Main half of a plug-in rectifier's case, 88 wide, 129 high, 300 deep; a cover closes the other side. Millimetres: x from the middle towards the cover, y forward from the rear, z up from the underside.
- Side wall at x −44 carries a board, underside 8 from the wall's outer face, on M3 points (y/z): 88.5/28, 50/9.5, 130/9.5, 223/9.5, 258.5/38.5, 106/56, 161/63, 258.5/100, 10.5/118, 110.5/118, 174.5/118. M4 earth stud: 37/11.
- M3 screws through floor and roof (x/y): 1/22, 13/22, −30/278.1, 0/278.1, −34.5/290.8, 0/290.8.
- Cover edges: x 31.7 at floor and roof, −5.5 at rear. Its M3 screws: x/y 36.7/60 and 36.7/180; rear x 0, z 7.3 and 121.7. Its rear air windows, 4.5 high, end at x 15: one 8 long at z 119, one 14 long at z 112.6; keep them clear.
- Rear plug: 24.5 × 91.5, centre x 1.7, z 58.9; one ear reaches x −16.9, z 77–94.
- Roof latch: studs M3 at x 17.5, y 227 and 238; two 0.8 catches at x 6.9 and 28.1, y 288.6–295, pushed rearward with 200 N.
- Air leaves at the rear. Outside flush. Under 0.4 kg. 20,000 yearly.

The mass limit points to aluminium: in 1.2 mm 5052-H32 this half weighs about 0.28 kg, in steel about 0.8. At 20,000 a year a progressive die pierces and joggles the flat blank, and a brake folds rear, floor and roof at an inside radius of 1.2, with the corners relieved.

The cover must end flush, so four 16 mm tabs and the rear edge step in by one sheet thickness and carry its screws from beneath. The chassis's own screws sit in 90° countersinks.

Each latch catch rises through a slot 2 mm wide. Its rear end lies 0.2 mm behind the catch and takes the pull: 100 N / (0.8 × 1.2) = 104 MPa in bearing, which this alloy carries.

Eighteen rear slots, 4 mm high at a pitch of 6.55, let the air out and keep fingers out. Thirteen are 23 long; the five beside the plug's ear are cut to 18.5, since full ones would break into its opening or leave thin webs there.

CAD program (CadQuery, mm):

```python
"""Chassis."""

from math import radians, tan
import cadquery as cq

WIDTH, HEIGHT = 88, 129
DEPTH = 300
SHEET, GAP, RELIEF = 1.2, 0.2, 3
SIDE, MIDDLE, ROOF = WIDTH / 2, HEIGHT / 2, HEIGHT - SHEET
SEAM_X, LIP_X = -5.5, 31.7  # the cover's edges at the rear, and at top and bottom
JOGGLE_ANGLE, TAB_PAST, SLIT = 30, 4.8, 1.5
TAB_WIDTH, TAB_Y = 16, (60, 180)
LIP_SCREW_X = 36.7
TAB_SCREWS = [(LIP_SCREW_X, y) for y in TAB_Y]
REAR_SCREW_Z = (7.3, HEIGHT - 7.3)
SINK_D, SINK_HOLE = 6, 4.3  # countersinks for M3
CLINCH = {3: (4.2, 6.3, 1.5), 4: (5.4, 7.9, 2)}  # shank, body, height
VENT_PITCH, VENT_HEIGHT, VENT_X, VENT_R = 6.55, 4, 39.5, 0.6
LEFT_VENTS = [23] * 3 + [18.5] * 5 + [23] * 10
WINDOW_X, WINDOW_HEIGHT, WINDOWS = 15, 4.5, ((8, 119), (14, 112.6))  # length, z
PLUG_X, PLUG_Z, PLUG_BACK = 1.7, 58.9, 16
PLUG_SEAT = 6
PLUG_OPENING, EAR_NOTCH = (25.4, 92.2), (38.2, 22)
EAR_Z = 26.7
BRACKET = 2
SEAT_Y = PLUG_BACK - PLUG_SEAT
BRACKET_Y = (SEAT_Y + 2 * BRACKET, 30)
FOOT_SCREWS = [(x, sum(BRACKET_Y) / 2) for x in (1, 13)]
EARTH_MOUNT, EARTH_STUD = (88.5, 28), (37, 11)
MOUNTS = [EARTH_MOUNT, (50, 9.5), (130, 9.5), (223, 9.5), (258.5, 38.5), (106, 56), (161, 63), (258.5, 100),
          (10.5, 118), (110.5, 118), (174.5, 118)]
MOUNT_BARREL = 5.4
FAN_Y = 272.1
FLANGE = 12
FAN_BRACKET_SCREWS = [(x, FAN_Y - SHEET + FLANGE - TAB_PAST) for x in (-30, 0)]
PANEL = 2
PANEL_FLANGE = 16
PANEL_FRONT = DEPTH + PANEL
PANEL_SCREWS = [(x, PANEL_FRONT - PANEL_FLANGE + TAB_PAST) for x in (-34.5, 0, LIP_SCREW_X)]  # the last is in the cover
THREAD = 4
LATCH, LATCH_R, LATCH_WIDTH, LATCH_X = 0.8, 3.2, 14, 17.5
LATCH_STUD_Y = (227, 238)
CHEEK_X = LATCH_WIDTH / 2 + LATCH_R + LATCH / 2
LATCH_PLAY = 0.6
BARB, BARB_TOP, BARB_RAMP, BARB_FRONT = 2.5, 1, 25, DEPTH - 5
BARB_REAR = BARB_FRONT - BARB_TOP - BARB / tan(radians(BARB_RAMP))
UP = (0, 0, 1)
ENDS = ((0, 1), (HEIGHT, -1))  # bottom and top: z, and the way inward


def folded(points):
    """The section of a folded strip about its middle line; the inside radius is one thickness."""
    line = [cq.Vector(*point) for point in points]
    normals = [cq.Vector(UP).cross(end - start).normalized() for start, end in zip(line, line[1:])]
    mitres = [(a + b) * (SHEET / 2 / (1 + a.dot(b))) for a, b in zip(normals[:1] + normals, normals + normals[-1:])]
    left = [(point + mitre).toTuple() for point, mitre in zip(line, mitres)]
    right = [(point - mitre).toTuple() for point, mitre in zip(line, mitres)]
    section = cq.Sketch().polygon([*right, *reversed(left), right[0]])
    for k in range(1, len(line) - 1):
        inner, outer = (left, right) if normals[k - 1].cross(normals[k]).z > 0 else (right, left)
        for corner, radius in ((inner[k], SHEET), (outer[k], 2 * SHEET)):
            section = section.vertices(cq.selectors.NearestToPointSelector(corner)).fillet(radius).reset()
    return section


def joggle(edge, level, inward, screw):
    """The middle line of a tab that steps one thickness in, under the cover's edge."""
    step = edge - 0.5
    return [(step - SHEET / tan(radians(JOGGLE_ANGLE)), level), (step, level + inward * SHEET),
            (screw + TAB_PAST, level + inward * SHEET)]


def rear_openings(lengths):
    """One column of vents, and the opening for the connector and its ear on this side."""
    plug = cq.Workplane("XZ").center(PLUG_X, PLUG_Z).rect(*PLUG_OPENING).extrude(-RELIEF)
    ear = (
        cq.Workplane("XZ")
        .center(PLUG_X - EAR_NOTCH[0] / 4, PLUG_Z + EAR_Z + 0.5)
        .rect(EAR_NOTCH[0] / 2, EAR_NOTCH[1])
        .extrude(-RELIEF)
        .edges("|Y")
        .fillet(4.5)
    )
    vents = cq.Sketch()
    for row, length in enumerate(lengths):
        z = MIDDLE + ((len(lengths) - 1) / 2 - row) * VENT_PITCH
        vents = vents.push([(length / 2 - VENT_X, z)]).rect(length, VENT_HEIGHT).reset()
    vents = vents.vertices().fillet(VENT_R).reset()
    return plug.union(ear).union(cq.Workplane("XZ").placeSketch(vents).extrude(-RELIEF))


def shell(edge, rear_line):
    """A side wall with its top, bottom and rear flange, relieved at the corners."""
    wall, low, high = SHEET / 2 - SIDE, SHEET / 2, HEIGHT - SHEET / 2
    flange = (
        cq.Workplane("XY", origin=(0, 0, SHEET + GAP))
        .placeSketch(folded([(wall, RELIEF), (wall, low), *rear_line]))
        .extrude(HEIGHT - 2 * (SHEET + GAP))
    )
    corners = (
        cq.Workplane("XY")
        .pushPoints([(-SIDE, 0, 0), (-SIDE, 0, HEIGHT)])
        .box(2 * RELIEF, 2 * RELIEF, 2 * RELIEF)
    )
    return (
        cq.Workplane("XZ")
        .placeSketch(folded([(edge, low), (wall, low), (wall, high), (edge, high)]))
        .extrude(-DEPTH)
        .cut(cq.Workplane("XY", origin=(-SIDE, 0, MIDDLE)).box(2 * RELIEF, 2 * RELIEF, HEIGHT))
        .union(flange)
        .cut(corners)
    )


CHASSIS_SINKS = [*FOOT_SCREWS, *FAN_BRACKET_SCREWS, *PANEL_SCREWS[:-1]]

root = LIP_X - 4.5
chassis = shell(LIP_X - GAP, joggle(SEAM_X, SHEET / 2, 1, 0)).cut(rear_openings(LEFT_VENTS))

# the upper tab clears the cover's window
window_top = WINDOWS[1][1] + WINDOW_HEIGHT / 2 + SLIT
chassis = chassis.cut(
    cq.Workplane("XZ").center(WINDOW_X / 2, window_top - WINDOW_X / 2).rect(WINDOW_X, WINDOW_X).extrude(-RELIEF)
)

for y in TAB_Y:
    chassis = chassis.cut(
        cq.Workplane("XY", origin=(root, y, MIDDLE))
        .box(LIP_X - root, TAB_WIDTH + 2 * SLIT, HEIGHT, centered=(False, True, True))
    )
    for z, inward in ENDS:
        level = z + inward * SHEET / 2
        chassis = chassis.union(
            cq.Workplane("XZ", origin=(0, y, 0))
            .placeSketch(folded([(root, level), *joggle(LIP_X, level, inward, LIP_SCREW_X)]))
            .extrude(TAB_WIDTH / 2, both=True)
        )

# the latch's barbs pass the roof, and bear on the slots' rear ends
slot_length = BARB_FRONT - BARB_REAR + 2 * LATCH_PLAY
slots = (
    cq.Workplane("XY", origin=(0, 0, ROOF))
    .pushPoints([(LATCH_X + side * CHEEK_X, BARB_REAR - GAP + slot_length / 2) for side in (-1, 1)])
    .rect(LATCH + 2 * LATCH_PLAY, slot_length)
    .extrude(SHEET)
    .edges("|Z")
    .fillet(0.5)
)
studs = (
    cq.Workplane("XY", origin=(0, 0, ROOF))
    .pushPoints([(LATCH_X, y) for y in LATCH_STUD_Y])
    .circle(1.5)
    .extrude(SHEET)
)
chassis = chassis.cut(slots).cut(studs)

top = cq.Workplane("XY", origin=(0, 0, HEIGHT))
bottom = cq.Workplane("YX")
rear = cq.Workplane("XZ")
left_wall = cq.Workplane("YZ", origin=(SHEET - SIDE, 0, 0))

chassis = (
    chassis.copyWorkplane(top)
    .pushPoints(CHASSIS_SINKS)
    .cskHole(SINK_HOLE, SINK_D, 90, SHEET)
    .copyWorkplane(bottom)
    .pushPoints([(y, x) for x, y in CHASSIS_SINKS])
    .cskHole(SINK_HOLE, SINK_D, 90, SHEET)
    .copyWorkplane(top)
    .pushPoints(TAB_SCREWS)
    .hole(CLINCH[3][0], HEIGHT)
    .copyWorkplane(rear)
    .pushPoints([(0, z) for z in REAR_SCREW_Z])
    .hole(CLINCH[3][0], RELIEF)
    .copyWorkplane(left_wall)
    .pushPoints(MOUNTS)
    .hole(MOUNT_BARREL, SHEET)
    .copyWorkplane(left_wall)
    .pushPoints([EARTH_STUD])
    .hole(THREAD, SHEET)
)

result = chassis
```
